Design the short silver arm piece that joins a toy robot's left shoulder to its forearm. Nothing moves at either end: both neighbours are split shells that close around it.

Datum is the elbow. The forearm's axis runs forward from it, and the shoulder's socket lies behind, on an axis bent 23 degrees from the forearm's. The socket's mouth comes no nearer to the elbow than about 11 mm; its radius is 8.05 mm from there to 21 mm, 6.05 at 29 and 5.25 at 38. Two blind holes of 4.05 mm cross it in the plane of the bend, each 10.6 mm deep from the axis: forward at 29.5 mm and rearward at 35 mm.

The forearm's end wall lies from 6.6 to 8.2 mm ahead of the elbow. It has a square hole, 10.5 mm across, rolled 53 degrees about the forearm's axis out of the plane of the bend, clockwise as seen from the elbow.

A child may pull the forearm with 70 N, and must not be able to twist it. 200,000 a year, used indoors.

Since both neighbours close around this piece, it can lock by shape alone and needs no screws. It is an ABS moulding, painted silver.

At the shoulder the shank tapers from 8 to 5 mm in radius and follows the socket with 0.25 mm to spare, or 0.12 mm at its swell 19 mm from the elbow. Two 3.8 mm cross pins reach 9.6 mm from the axis, the last 3.6 mm of it in the blind holes, and stop both turning and pulling out. At 70 N they see 70 / (2 x 11.3) = 3.1 MPa in shear. Loaded 2.5 mm out from the shank, they see 35 x 2.5 / 5.4 = 16 MPa in bending; one pin alone would see 32 MPa, still under the 40 MPa or so at which ABS yields.

At the elbow a 10.4 mm square neck, rolled 53 degrees, fills the forearm's hole and keys it. A collar 20.8 mm across stands before the wall and a flange 18 mm across behind it, with 1.7 mm between them at the neck for the 1.6 mm wall. The square's corners reach only 7.4 mm from the axis, so the flange covers the hole all round.

Solid, the piece would sink and cool slowly. Two slides core it along the shank, one from the shoulder and one from the elbow's flange. A shallow crease marks the shank's inner front.

The model, in CadQuery:

```python
"""Left upper arm."""

import math
import cadquery as cq


PIN_DRAFT = 0.6  # degrees: on ribs, bosses and bores
SEAM_GAP = 0.01
ELBOW_BEND = 23
FOREARM_ROLL = 53
ARM_CREASE = [(-10.6, -4.6), (-0.5, -5.9), (-0.5, -5.3), (-10.6, -4)]  # on the inner front of the shank
ARM_PINS, ARM_PIN_D, ARM_PIN_REACH = {1: -29.5, -1: -35}, 3.8, 9.6  # cross pins into the shoulder's front and rear
ELBOW_SQUARE, ELBOW_COLLAR_R, ELBOW_FLANGE_R, ELBOW_WALL = 10.4, 10.4, 9, (6.55, 8.25)


def bend(body):
    """From the shank's frame, whose x axis is the shank's, to the upper arm's own, whose x axis is the forearm's."""
    return body.rotate((0, 0, 0), (0, 0, 1), ELBOW_BEND)


def post(d, start, end):
    """A round core pin along the shank: d across at start, narrowing by the draft toward end."""
    length = abs(end - start)
    tip = d / 2 - math.tan(math.radians(PIN_DRAFT)) * length
    direction = cq.Vector(math.copysign(1, end - start), 0, 0)
    return bend(cq.Workplane(obj=cq.Solid.makeCone(d / 2, tip, length, cq.Vector(start, 0, 0), direction)))


outer, inner = ELBOW_WALL

shank = (
    cq.Workplane("XZ")
    .moveTo(-38, 0)
    .lineTo(-38, 5)
    .lineTo(-29, 5.8)
    .lineTo(-21.6798, 7.5894)
    .tangentArcPoint((-18.2727, 7.9197), relative=False)  # radius 12
    .lineTo(-11.4, 7.6)
    .lineTo(-11, 7.1)
    .lineTo(0, 8.1)
    .lineTo(0, 0)
    .close()
    .revolve(360, (0, 0, 0), (1, 0, 0))
)

# the crease sinks 0.3 into the shank
skin = (
    cq.Workplane("XZ")
    .polyline([(-11, 0), (-11, 6.8), (0, 7.8), (0, 0)])
    .close()
    .revolve(360, (0, 0, 0), (1, 0, 0))
)
crease = cq.Workplane("XY", origin=(0, 0, 0.3)).polyline(ARM_CREASE).close().extrude(-60.3).cut(skin)
shank = shank.cut(crease)

for side, s in ARM_PINS.items():
    pin = (
        cq.Workplane("XZ", origin=(s, 0, 0))
        .circle(ARM_PIN_D / 2)
        .extrude(ARM_PIN_REACH * side)
        .faces("<Y" if side > 0 else ">Y")
        .chamfer(0.4)
    )
    shank = shank.union(pin)

elbow = (
    cq.Workplane("XZ")
    .moveTo(-4, 0)
    .lineTo(-4, 6)
    .lineTo(-2.44, 7.144)
    .tangentArcPoint((0.7857, 8.2), relative=False)
    .lineTo(outer - 1.9, 8.2)
    .lineTo(outer - 1.7, ELBOW_COLLAR_R)
    .lineTo(outer - 0.4, ELBOW_COLLAR_R)
    .lineTo(outer, 4.8)
    .lineTo(inner, 4.8)
    .lineTo(inner + 0.3, ELBOW_FLANGE_R)
    .lineTo(inner + 1.5, ELBOW_FLANGE_R)
    .lineTo(inner + 1.8, 3)
    .lineTo(inner + 1.8, 0)
    .close()
    .revolve(360, (0, 0, 0), (1, 0, 0))
)

# square neck that keys the forearm
neck = (
    cq.Workplane("YZ", origin=(outer - 1, 0, 0))
    .transformed(rotate=(0, 0, FOREARM_ROLL))
    .rect(ELBOW_SQUARE, ELBOW_SQUARE)
    .extrude(inner - outer + 2)
)

# Both cores draw along the shank: one from the shoulder, one from the elbow's flange.
past_seam = cq.Workplane("YZ", origin=(outer - 2.2 - SEAM_GAP, 0, 0)).rect(100, 100).extrude(100)
shank_core = post(8.4, -60, 8).cut(past_seam)
elbow_core = post(7, 25, -10).translate((inner + 0.8, 0, 0))

result = bend(shank).union(elbow).union(neck).cut(shank_core).cut(elbow_core)
```
